- The single pin by which a whole grapple hangs from its crane link. If it comes out, everything falls.
- Along the pin from the middle: two lugs, each from 35 to 60 mm, bored 60 mm H7.
- The link is of 35 mm round bar and 70 mm wide inside. It passes under the pin between the lugs and pulls upward.
- On each lug's outer face, below the pin, lies a locking plate 10 mm thick. Its upper edge is 22 mm under the pin's axis.
- Load at proof test: 42.9 kN. The link swings freely, with jolts.
- 12 a year; rain, dust and no regular care.

The link touches the pin near its middle, so I take the load there as a point: 21.5 kN × 47.5 mm = 1,020 N m. On 60 mm that is about 48 MPa. The low stress leaves a wide margin for jolts. At 60 mm the pin also nearly fills the 70 mm link, which leaves the link only 5 mm of play to each side across the pin. Along the pin it can slide 17.5 mm either way, but off the middle it bends the pin less.

It is turned from 42CrMo4, induction hardened against the link's rubbing, and ground to 59.88 mm. It has no grease holes: there is no regular care to count on, and the section stays whole.

The length is 160 mm, 20 mm beyond each lug. Both ends have the same slot, 11 mm wide and 8.5 mm deep, on the underside. With two locking plates, the pin stays in if one is lost. The link pulls the pin up against the tops of the bores, away from the plates, so their screws don't carry the load.

The part in build123d (millimetres):

```python
"""Link pin. It nearly fills the link's crown. The link pulls it up, away from its two keepers, which lie under it as in DIN 15058. z runs along the pin from its middle, and +x points down."""

import math
from build123d import *

def slope(angle):
    return math.tan(math.radians(angle))


SIDES = (1, -1)
LUG_T = 25
LUG_IN = 35
LUG_OUT = LUG_IN + LUG_T
HINGE_D = 60
HINGE_PLAY = 0.12
KEEPER_T = 10
KEEPER_BITE = 8
PIN_HEAD, PIN_TAIL, PIN_CHAMFER = 20, 4, 2  # this pin stands out by PIN_HEAD at both ends; PIN_TAIL is for greased pins only
SLOT_W, SLOT_DEPTH, SLOT_R = KEEPER_T + 1, KEEPER_BITE + 0.5, 0.5
GREASE_D, GREASE_THREAD, GREASE_DEPTH = 8, 10, 10
BASE = (Align.CENTER, Align.CENTER, Align.MIN)


def turned(*profile):
    """A solid of revolution about z from points (radius, z)."""
    with BuildPart() as p:
        with BuildSketch(Plane.XZ):
            Polygon(*profile, align=None)
        revolve(axis=Axis.Z)
    return p.part


def drilled(d, depth, thread=0, pitch=0, thread_depth=0, angle=140):
    """The room of a drilled hole below z = 0 with its point, and a tapped mouth if it has one."""
    point = slope(90 - angle / 2)
    profile = [(d / 2, -depth), (0, -depth - point * d / 2), (0, 0)]
    if not thread:
        return turned((d / 2, 0), *profile)
    core, deep = (thread - pitch) / 2, thread_depth + 3 * pitch
    mouth = [(thread / 2, 0), (thread / 2, -thread_depth), (core, -thread_depth), (core, -deep)]
    if not d:
        return turned(*mouth, (0, -deep - point * core), (0, 0))
    return turned(*mouth, (d / 2, -deep - point * (core - d / 2)), *profile)


d = HINGE_D
play = HINGE_PLAY
half = LUG_OUT
greased = False

r, low, high, c = (d - play) / 2, -half - PIN_HEAD, half + (PIN_TAIL if greased else PIN_HEAD), PIN_CHAMFER
with BuildPart() as p:
    add(turned((0, low), (r - c / 2, low), (r, low + c), (r, high - c), (r - c / 2, high), (0, high)))
    with BuildSketch(Plane.XZ):
        with Locations(*[(d / 2, s * (half + KEEPER_T / 2)) for s in ((-1,) if greased else SIDES)]):
            RectangleRounded(2 * SLOT_DEPTH, SLOT_W, SLOT_R)
    extrude(amount=d, both=True, mode=Mode.SUBTRACT)
    if greased:
        add(drilled(GREASE_D, high + GREASE_D / 2 + 1, GREASE_THREAD, 1, GREASE_DEPTH).moved(Pos(0, 0, high)), mode=Mode.SUBTRACT)
        Cylinder(GREASE_D / 2, d, rotation=(0, 90, 0), align=BASE, mode=Mode.SUBTRACT)

result = p.part
```
